- A pocket's front and sides, in which an operator parks a hand-held control on the end of a guided vehicle.
- The control needs 195 × 55 mm of room inside, and stands about 50 mm deep in the pocket.
- It is welded to a flat, upright steel end wall. A separate bottom plate closes it below.
- Below it a rubber safety edge runs along the wall. The edge's top is 97 mm above the floor, and its front stands 80 mm out from the wall. The pocket must stay above the edge and behind its front.
- Hands reach in many times a shift. Knocks are light.
- Indoor use; 20 a year.

With the wall as its back, the pocket needs only three sides. One strip bent twice gives them without a corner weld. It is laser-cut and bent from 1.9 mm mild steel, which is stiff enough for a parked control and easy to weld to the wall.

Outside it measures 205 × 60 mm, so 201 × 58 mm is left inside for the control. At 60 mm it stays 20 mm behind the front of the safety edge, and a flat obstacle touches the edge first. The 52 mm height holds the control's lower part and leaves the rest free to grip.

The bends have an inner radius of one sheet thickness. Tumbling breaks the cut edges, since hands pass over them all day.

The model, in build123d:

```python
"""Pendant holder."""

from build123d import *

T2 = 1.9
SIDES = (-1, 1)
HOLDER_W = 205
HOLDER_H = 52
HOLDER_DEPTH = 60
Z = Vector(0, 0, 1)


def outline(points):
    """A face through corners (x, y), or (x, y, radius) where the corner is round."""
    with BuildSketch() as shape:
        with BuildLine():
            Polyline(*[p[:2] for p in points], close=True)
        make_face()
        for x, y, r in (p for p in points if len(p) == 3):
            fillet(shape.vertices().sort_by_distance((x, y, 0))[0], r)
    return shape.sketch


def folded(points, t, r, width):
    """Bent sheet, seen along its bends: points follow the middle of its thickness in x and y; it is width long about z = 0."""
    corners = [Vector(p) for p in points]
    ways = [(b - a).normalized() for a, b in zip(corners, corners[1:])]
    faces = []
    for side in SIDES:
        face = [(*tuple(corners[0] + Z.cross(ways[0]) * side * t / 2)[:2],)]
        for corner, a, b in zip(corners[1:], ways, ways[1:]):
            at = corner + Z.cross(a + b) * (side * t / 2 / (1 + a.dot(b)))
            face.append((at.X, at.Y, r if a.cross(b).Z * side > 0 else r + t))
        faces.append(face + [tuple(corners[-1] + Z.cross(ways[-1]) * side * t / 2)[:2]])
    with BuildPart() as part:
        extrude(outline(faces[0] + faces[1][::-1]), amount=width / 2, both=True)
    return part.part


x, y = HOLDER_DEPTH - T2 / 2, HOLDER_W / 2 - T2 / 2

result = folded([(0, -y), (x, -y), (x, y), (0, y)], T2, T2, HOLDER_H)
```
